Design the upper housing of a flat solid-state drive. It slides in the host's guides and sheds much of 25 W to air outside.

Datum: front end, centreline, underside; x runs rearward, z up. The body is 305 long, 38.4 wide and 9.5 high, open below.

- The board is 35.8 wide, with its top at z 5.53. It is free of parts beyond y ±13.5. Chips stand 1.45 high under 1.5 pads that need about 0.5 squeeze; the tallest part is 2.1.
- A cover 35.8 wide closes the underside and needs 0.3 clearance each side.
- Board and cover have screw holes at x 12, 82, 152, 222 and 292, y ±15.5. M1.6 thread-forming screws stand 2.57 above the board.
- Two 2 mm dowels at (18, 15.8) and (296, 15.8) place both; they need a firm seat here.

The outer top must stay unmarked. A 100 N pull arrives lengthwise through the cover. We need 100,000 a year.

The section hardly changes over 305 mm and must conduct heat, so I extrude it in aluminium 6063-T6 and mill the rest.

The roof is 1.5 thick. That puts the ceiling 2.47 above the board: a 1.45 chip leaves 1.02, and its 1.5 pad is squeezed by 0.48. The side walls are 1.0, which gives the cover its 0.3 each side.

Rails run from y 13.8 to the side walls and rest on the board's bare edges. They carry all the holes. The ten pilots are 1.45 in diameter and 3.25 deep, so a screw entering 2.57 does not bottom, and 0.72 of metal remains under the unmarked top.

The dowel seats are 2.0 in diameter and 2.7 deep, with a 1.8 drill hole running on to 3.25. The pins press into the full-size part.

The rails stop 6 short of the rear end, with 2.5 cutter radii in the corners. Section corners are rounded 0.3 to 0.4 for the extrusion die.

The part in CadQuery (millimetres):

```python
"""Case."""

import cadquery as cq

LENGTH, WIDTH, HEIGHT = 305, 38.4, 9.5
EDGE = WIDTH / 2
ROOF = 1.5
SIDE = 1.0
CORNER = 0.4
RAIL_Y = 13.8
MOUTH, MOUTH_R = 6, 2.5  # the rails end this far inside the mouth
SCREWS = [(12 + 70 * i, y) for i in range(5) for y in (-15.5, 15.5)]
PILOT = 1.45
PILOT_DEPTH = 3.25
DOWELS = [(18, 15.8), (296, 15.8)]
DOWEL_D = 2
DOWEL_DRILL, DOWEL_SEAT = 1.8, 2.7  # m6 pins in seats reamed H7
BOARD_T, BOARD_Z = 1.57, 3.96
BOARD_TOP = BOARD_Z + BOARD_T


def mirrored(half):
    return half + [(-y, z, r) for y, z, r in reversed(half)]


CASE_SECTION = mirrored([(RAIL_Y, HEIGHT - ROOF, CORNER), (RAIL_Y, BOARD_TOP, CORNER), (EDGE - SIDE, BOARD_TOP, 0.3),
                         (EDGE - SIDE, 0, 0.3), (EDGE, 0, CORNER), (EDGE, HEIGHT, CORNER)])

case = cq.Workplane("YZ").polyline([c[:2] for c in CASE_SECTION]).close().extrude(LENGTH)
for y, z, radius in CASE_SECTION:
    case = case.edges(cq.selectors.NearestToPointSelector((LENGTH / 2, y, z))).fillet(radius)

mouth = (
    cq.Workplane("XY", origin=(LENGTH, 0, 0))
    .rect(2 * MOUTH, WIDTH - 2 * SIDE)
    .extrude(HEIGHT - ROOF)
    .edges("|Z")
    .fillet(MOUTH_R)
)

rails = cq.Workplane("XY", origin=(0, 0, BOARD_TOP))
pilots = rails.pushPoints(SCREWS).circle(PILOT / 2).extrude(PILOT_DEPTH)
seats = rails.pushPoints(DOWELS).circle(DOWEL_D / 2).extrude(DOWEL_SEAT)
drills = rails.pushPoints(DOWELS).circle(DOWEL_DRILL / 2).extrude(PILOT_DEPTH)

result = case.cut(mouth).cut(pilots).cut(seats).cut(drills)
```
